Hair and dust must stay out of the gears that drive a robot vacuum's roller. This cover closes them in and holds the free end of one gear's pin.

Datum: the roller's axis on the inner face of the motor plate; x forward, y up, z outward. The plate's outer face is z 2.
- Roller gear: radius 12.6, at (0, 0), up to z 10.3.
- Idler: radius 14.8, at (11.2, 16.0), z 2.4 to 10.4. Its 2 mm pin reaches z 12.2, has a 0.2 mm chamfer at its end, and loads the cover with up to 9 N.
- Motor axis: (21.5, 30.7). Screw heads round it reach a radius of 10.5.
- 2.2 mm screws come through the plate at (−3, 30) and (31, 14).
- A fixed wall stands at z 13.8. At its foot, the floor's edge stands at z 13.6.

The drive turns at up to 8,000 rpm and is greased. 100,000 a year.

The cover follows the gears: arcs of 15, 17.2 and 13.3 mm radius round the three axes, joined by tangents. With 1.6 mm walls, that leaves at least 0.7 mm beside the gears and 1.2 mm beside the motor's screw heads.

The load is small, so ABS is strong enough. But many greases crack ABS where it is strained, as it is round the screws, so the gears must have a synthetic (PAO) grease that its maker lists as safe for ABS. The pin's end sits in a 2.05 mm hole, with 1.45 mm of its length held below the chamfer. At 9 N that is 9 / (2 x 1.45) = 3.1 MPa.

Inside, the roof is at z 10.8. Two low pads, 0.25 mm high, face the idler and the roller gear, so that a gear which drifts outward rubs on a small ring and not on its whole face. The idler keeps 0.15 mm of play there.

The roof is 1.8 mm thick and ends at z 12.6, clear of the wall by 1.2 mm and of the floor's edge by 1.0 mm. Two lugs take the screws from the plate's side. All of it draws along z, so the mould opens and shuts.

CAD program (build123d, mm):

```python
"""Drive cover."""

import math
from build123d import *

WALL = 2
THIN_WALL = 1.6
DRAFT = 1
DEEP_DRAFT = 0.6
CORNER, RIB_ROOT = 0.8, 0.5  # inside radii: between walls, and at ribs and bosses
SMALL_PILOT = 1.7
PIN_D = 2


def polar(radius, angle, x=0, y=0):
    return x + radius * math.cos(math.radians(angle)), y + radius * math.sin(math.radians(angle))


MODULE = 0.6
PINION_TEETH = 12
IDLER_TEETH, IDLER_PINION_TEETH, ROLLER_TEETH, TRAIN_ANGLE = 48, 25, 40, 55
IDLER_AT = polar(MODULE * (IDLER_PINION_TEETH + ROLLER_TEETH) / 2, TRAIN_ANGLE)
ROLLER_MOTOR_AT = polar(MODULE * (PINION_TEETH + IDLER_TEETH) / 2, TRAIN_ANGLE, *IDLER_AT)
COVER_SCREWS, COVER_INSIDE = [(-3, 30), (31, 14)], 10.8


def rect(x0, x1, y0, y1, radius=0):
    with BuildSketch() as sketch:
        with Locations(((x0 + x1) / 2, (y0 + y1) / 2)):
            RectangleRounded(abs(x1 - x0), abs(y1 - y0), radius) if radius else Rectangle(abs(x1 - x0), abs(y1 - y0))
    return sketch.sketch


def disc(radius, at=(0, 0)):
    with BuildSketch() as sketch:
        with Locations(at):
            Circle(radius)
    return sketch.sketch


def ear(at, angle, length, width):
    """A lug that is round about a screw and runs toward the wall that carries it."""
    return Pos(*at) * Rot(0, 0, angle) * (disc(width / 2) + rect(0, length, -width / 2, width / 2))


def wrap(*circles):
    """The outline of a belt drawn anticlockwise round circles (x, y, radius)."""
    pairs = list(zip(circles, [*circles[1:], circles[0]]))
    normals = [math.degrees(math.atan2(b[1] - a[1], b[0] - a[0]) - math.acos((a[2] - b[2]) / math.dist(a[:2], b[:2]))) for a, b in pairs]
    with BuildSketch() as sketch:
        with BuildLine():
            for k, (a, b) in enumerate(pairs):
                CenterArc(a[:2], a[2], normals[k - 1], (normals[k] - normals[k - 1]) % 360)
                Line(polar(a[2], normals[k], *a[:2]), polar(b[2], normals[k], *b[:2]))
        make_face()
    return sketch.sketch


def prism(outline, z0, z1, draft=DRAFT, on=Plane.XY):
    """A body that has the outline's size at z0 and narrows toward z1 by the draft (or widens, if that is negative)."""
    way = math.copysign(1, z1 - z0)
    bodies = []
    for face in outline.faces():
        body = Solid.extrude(face, (0, 0, z1 - z0))
        if draft:
            sides = [side for side in body.faces() if abs(side.normal_at().Z) < 0.5]
            body = body.draft(sides, Plane(origin=(0, 0, 0), z_dir=(0, 0, way)), draft)
        bodies.append(body.moved(on.location * Pos(0, 0, z0)))
    return bodies[0] if len(bodies) == 1 else Part(bodies)


def peg(at, diameter, z0, z1, draft=0, on=Plane.XY):
    base = Plane(origin=(*at, z0), x_dir=(1, 0, 0), z_dir=(0, 0, z1 - z0))
    height, radius = abs(z1 - z0), diameter / 2
    body = Solid.make_cone(radius, radius - height * math.tan(math.radians(draft)), height, base) if draft else Solid.make_cylinder(radius, height, base)
    return body.moved(on.location)


def pocket(outline, z0, z1, draft=DRAFT, on=Plane.XY):
    add(prism(outline, z0, z1, draft, on), mode=Mode.SUBTRACT)


def bosses(points, diameter, z0, z1, draft=DEEP_DRAFT, on=Plane.XY):
    add([peg(at, diameter, z0, z1, draft, on) for at in points])


def holes(points, diameter, z0, z1, draft=None, on=Plane.XY):
    """Cored from z0; deep ones taper, unless they are fits."""
    draft = DEEP_DRAFT * (abs(z1 - z0) > 3) if draft is None else draft
    add([peg(at, diameter, z0, z1, draft, on) for at in points], mode=Mode.SUBTRACT)


def at_height(edges, z):
    return [edge for edge in edges if all(abs((edge @ place).Z - z) < 0.01 for place in (0, 0.5, 1))]


def blunt(body, z, radius=CORNER):
    """The body with its edges at z rounded."""
    return body.fillet(radius, at_height(body.edges(), z))


def inside_corners(body, edges=None, way=1):
    """Those of the edges, or of all that it has, at which two faces meet in a sharp inside corner (or an outside one, if way is -1)."""
    edges, normals, corners = set(body.edges() if edges is None else edges), {}, []
    for face in body.faces():
        for edge in (edge for edge in face.edges() if edge in edges):
            normal = face.normal_at(edge @ 0.5)
            if edge in normals and way * normal.cross(edge % 0.5).dot(normals[edge]) > 0.8:
                corners.append(edge)
            normals[edge] = normal
    return corners


def root_fillet(part, z, radius=RIB_ROOT):
    """Rounds the inside corners that the last feature has left at z."""
    fillet(inside_corners(part.part, at_height(part.edges(Select.LAST), z)), radius)


def cover_outline(inset=0):
    idler = (*IDLER_AT, 17.2 - inset)
    return wrap((0, 0, 15 - inset), idler, (*ROLLER_MOTOR_AT, 13.3 - inset), idler)


outside = COVER_INSIDE + 1.8
with BuildPart() as part:
    add(blunt(prism(cover_outline(), WALL, outside), outside, CORNER + THIN_WALL))
    add([prism(ear(at, math.degrees(math.atan2(IDLER_AT[1] - at[1], IDLER_AT[0] - at[0])), 4, 4.8), WALL, outside - 3) for at in COVER_SCREWS])
    pocket(cover_outline(THIN_WALL), WALL, COVER_INSIDE, DEEP_DRAFT)
    root_fillet(part, COVER_INSIDE, CORNER)
    bosses([IDLER_AT], 5, COVER_INSIDE, COVER_INSIDE - 0.25, 0)
    bosses([(0, 0)], 7, COVER_INSIDE, COVER_INSIDE - 0.25, 0)
    holes([IDLER_AT], PIN_D + 0.05, COVER_INSIDE - 1, outside)
    holes(COVER_SCREWS, SMALL_PILOT, WALL, outside - 3)

result = part.part
```
